The pilot's camera on a quadcopter sits between two side supports at the nose; this is the right one. It also ties the floor and roof plates together there and takes the first knock.

Datum: the camera's tilt axis, in mm. The floor is 15.5 below and the roof 15 above. Two M3 screws come up through the floor, 3.3 ahead of and behind the axis, and one comes down through the roof 6.5 behind it, all 14.4 from the craft's middle plane. The plates' edge is at 17.4. The camera's side is at 9.5, with a 1.9 thick soft spacer against your inner face. An M2 screw on the axis, with a 5 mm washer, must squeeze that spacer and not your part, and the spacer must not turn. With the camera level its lens reaches 10.3 ahead. 10,000 needed yearly.

This is a small strut with threads in its ends, so I mill it from 7075-T6, 6 mm thick, which fills the space from the spacer to the plates' edge.

Most of that thickness is only needed where screws enter. I pocket the outer side down to a 1.3 mm web and keep 4.5 mm of metal at the foot and 4.7 mm at the head for the M3 threads, which run through into the pocket.

The web has an irregular four-cornered window round the tilt axis. A key on the spacer fills it and cannot turn. Its nearest edge is 2.9 mm from the axis, so the 5 mm washer clears the web by 0.4 mm when centred. It needs that: the M2 screw has 0.1 mm of play in the washer and another 0.1 mm in the spacer's 2.2 mm hole, which leaves 0.2 mm at worst. With the edge at 2.6 mm, the washer could overlap the web by 0.1 mm and squeeze my part. I ask the spacer's designer to give the key this window's outline, with that edge at 2.9 mm too, so that it still fills the window.

In side view the front edge comes to a rounded point 13 mm ahead of the axis. With the camera level, that is 2.7 mm beyond the glass, so the metal hits first.

The model, in CadQuery:

```python
"""Right cheek: the left one mirrored, so it hangs below its inner face, which is at z = 0. x runs to the rear, y up."""

import math
import cadquery as cq

PLATE_T = 3
ARM_T = 7.5
SHORT_STANDOFF = 20
BAY = ARM_T + PLATE_T + SHORT_STANDOFF  # clear height of nose and tail
CAMERA_H = 15.5
CHEEK_T, CHEEK_WEB = 6, 1.3
CHEEK_OUTLINE = [(-7.5, -CAMERA_H, 0.5), (8, -CAMERA_H, 0.5), (8, -3, 2.5), (13, 1.5, 2), (13, BAY - CAMERA_H, 1), (1, BAY - CAMERA_H, 1.5), (-13.3, 1.5, 2)]
CHEEK_POCKET = [(-6.5, -11), (6.2, -11), (6.2, -2.2), (11.2, 2.3), (11.2, 10.3), (-0.8, 10.3), (-11, 0.9)]
CHEEK_POCKET_R = 1.6
CHEEK_WINDOW, CHEEK_WINDOW_R = [(-3.5, 4.2), (5.1, 2.7), (-1.1, -7.3), (-3.8, -3)], 1.1  # clears the pivot's washer, with its play
CHEEK_FEET, CHEEK_HEAD = (-3.3, 3.3), 6.5  # screws from below and from above


def rounded(corners, radius=0, z=0):
    """A polygon at height z; each corner takes its own radius (its third number) or the common one."""
    points, bends = [cq.Vector(*c[:2]) for c in corners], []
    for before, at, after, corner in zip(points[-1:] + points, points, points[1:] + points[:1], corners):
        into, out = (at - before).normalized(), (after - at).normalized()
        back = (corner[2] if len(corner) > 2 else radius) * math.tan(into.getAngle(out) / 2)
        bends.append((at - into * back, at + out * back))
    shape = cq.Workplane("XY", origin=(0, 0, z)).moveTo(bends[-1][1].x, bends[-1][1].y)
    for start, end in bends:
        shape = shape.lineTo(start.x, start.y)
        if (end - start).Length > 1e-6:
            shape = shape.tangentArcPoint((end.x, end.y), relative=False)
    return shape.close()


def make_left_cheek():
    """It lies on its inner face, with the camera's pivot as z."""
    # M3, through into the pocket
    feet = (
        cq.Workplane("XZ", origin=(0, -CAMERA_H, CHEEK_T / 2))
        .pushPoints([(x, 0) for x in CHEEK_FEET])
        .circle(3 / 2)
        .extrude(-CHEEK_T)
    )
    head = (
        cq.Workplane("XZ", origin=(CHEEK_HEAD, BAY - CAMERA_H, CHEEK_T / 2))
        .circle(3 / 2)
        .extrude(CHEEK_T)
    )
    return (
        rounded(CHEEK_OUTLINE)
        .extrude(CHEEK_T)
        .cut(rounded(CHEEK_POCKET, CHEEK_POCKET_R, CHEEK_WEB).extrude(CHEEK_T))
        .cut(rounded(CHEEK_WINDOW, CHEEK_WINDOW_R).extrude(CHEEK_WEB))
        .cut(feet)
        .cut(head)
    )


result = make_left_cheek().mirror("XY")
```
